The thumb of a robot hand swings 90 degrees on its base, which is wanted here in one version for left and right hands, 100 a year. Datum is the middle of the swing axis. The palm leaves 20.6 mm of height along that axis and 10 mm of room behind it. Two 3 mm pins come in from above and below, and end 3.5 mm from the datum. The thumb's first link curls about a 3 mm pin 16 mm further out, at right angles to the swing axis; its tongue is 9 mm wide. Open, the link points outward and 30 degrees up. Four 0.8 mm tendons arrive from the palm, two to swing the base and two that pass on to curl the thumb, each pulling up to 143 N. Swinging must not curl the thumb. Two more cords, which tie the thumb's joints together, start here on drums of 5.1 mm radius beside the tongue, which puts the cords' middle at 5.5 mm.

The curl tendons decide this part. They have to cross the swing axis itself, or every swing would pull on them. So the pins stop short of the middle, and the tendons pass between them, 1.5 mm above and below the datum. They enter through a fan-shaped slot, wide enough for the whole swing, and leave through a narrow flared way. A cutter could hardly reach such passages; sintered PA12 has them for nothing.

Round the axis the base is a barrel, 17 mm across and 20 mm high. The swing tendons lie round it near top and bottom, and are knotted behind slots. At 8.9 mm from the axis, 143 N give 1.3 N m. A knot in 0.8 mm cord stands out about 2.4 mm, and between the barrel's side and the palm there are 1.5 mm: on a plain side it would jam the thumb some 10 degrees before it is fully open. So each of the slots' four ends has a pocket 3 mm wide and 2 mm deep, from 6.5 mm off the middle out to the end face. In it the knot stands out only 0.4 mm, and 1.1 mm stay free.

Outside, a fork with a 9.6 mm gap takes the tongue between 3.7 mm cheeks, which are stepped down by 1.4 mm to form the drums. The cord holes are repeated above and below the middle, so one part fits both hands.

CAD program (CadQuery, mm):

```python
"""Thumb base. Origin on the swing axis."""

import math
import cadquery as cq

FAR = 400


def polar(r, angle, centre=(0, 0)):
    return centre[0] + r * math.cos(math.radians(angle)), centre[1] + r * math.sin(math.radians(angle))


FINGER_WIDTH = 17
FINGER_R = 8
FINGER_TONGUE = 9
FINGER_PIN = 3
FINGER_PLAY = 0.3
PIN_HOLE = 3.1
CORD_R = 5.5
DRUM_STEP = 1.4
CORD_HOLE = 1.6
THUMB_EYE = 1.5
THUMB_PIVOT = (31, -8)
THUMB_ROOT = 47
THUMB_OPEN = 30
TENDON = 0.8
SWING_Z = 8
SWING_ANCHOR = 4


def cord_drums(x, start):
    """Steps both sides of a joint down to the coupling cords' drums, from start outward; the joint's pin lies along y at x."""
    reach = FINGER_R + 2 * FINGER_PLAY
    drum = cq.Workplane("XZ", origin=(x, 0, 0)).circle(CORD_R - TENDON / 2).extrude(FAR, both=True)
    return (
        cq.Workplane("XY", origin=(x, 0, 0))
        .box(2 * reach, 2 * (start + DRUM_STEP), 2 * reach)
        .edges("|Y")
        .fillet(3)
        .cut(drum)
    )


root, gap = THUMB_ROOT - THUMB_PIVOT[0], FINGER_TONGUE / 2 + FINGER_PLAY
floor = root - FINGER_R - 2 * FINGER_PLAY

base = cq.Workplane("XY").circle(FINGER_WIDTH / 2).extrude(10, both=True)
base = base.union(cq.Workplane("XY").box(floor, FINGER_WIDTH, 20, centered=(False, True, True)))
cheek = 2 * FINGER_R - 0.2
base = base.union(
    cq.Workplane("XZ", origin=((8 + root) / 2, 0, 0))
    .slot2D(root - 8 + cheek, cheek)
    .extrude(FINGER_WIDTH / 2, both=True)
)

base = base.cut(cq.Workplane("XY", origin=(floor, 0, 0)).box(FAR, 2 * gap, FAR, centered=(False, True, True)))
base = base.cut(cq.Workplane("XY").circle((FINGER_PIN + FINGER_PLAY) / 2).extrude(FAR, both=True))
base = base.cut(cq.Workplane("XZ", origin=(root, 0, 0)).circle(PIN_HOLE / 2).extrude(FAR, both=True))
base = base.cut(cord_drums(root, gap))
base = base.cut(
    cq.Workplane("XZ")
    .pushPoints([polar(CORD_R, 180 + side * THUMB_OPEN, (root, 0)) for side in (1, -1)])
    .circle(CORD_HOLE / 2)
    .extrude(FAR, both=True)
)

eye = THUMB_EYE + 1  # the curl tendons come in by a fan, and go through the swing axis: swinging does not change their length
base = base.cut(
    cq.Workplane("XY")
    .polyline([(0, 0)] + [polar(FINGER_WIDTH, a) for a in (115, 170, 228)])
    .close()
    .extrude(eye, both=True)
)
base = base.cut(
    cq.Workplane("XZ")
    .polyline([(0, -eye), (2.5, -eye), (root - FINGER_R, -CORD_R), (root - FINGER_R, CORD_R), (2.5, eye), (0, eye)])
    .close()
    .extrude(0.7, both=True)
)

# the swing tendons are knotted behind these slots
base = base.cut(
    cq.Workplane("XZ", origin=(SWING_ANCHOR, 0, 0))
    .rarray(1, 2 * (SWING_Z - 0.6) + FAR, 1, 2)
    .rect(1.2, FAR)
    .extrude(FAR, both=True)
)
# pockets at the slots' ends, which keep the knots clear of the palm
base = base.cut(
    cq.Workplane("YZ", origin=(SWING_ANCHOR, 0, 0))
    .rarray(2 * (FINGER_WIDTH / 2 - 2) + FAR, 2 * (SWING_Z - 1.5) + FAR, 2, 2)
    .box(FAR, FAR, 3)
)

result = base
```
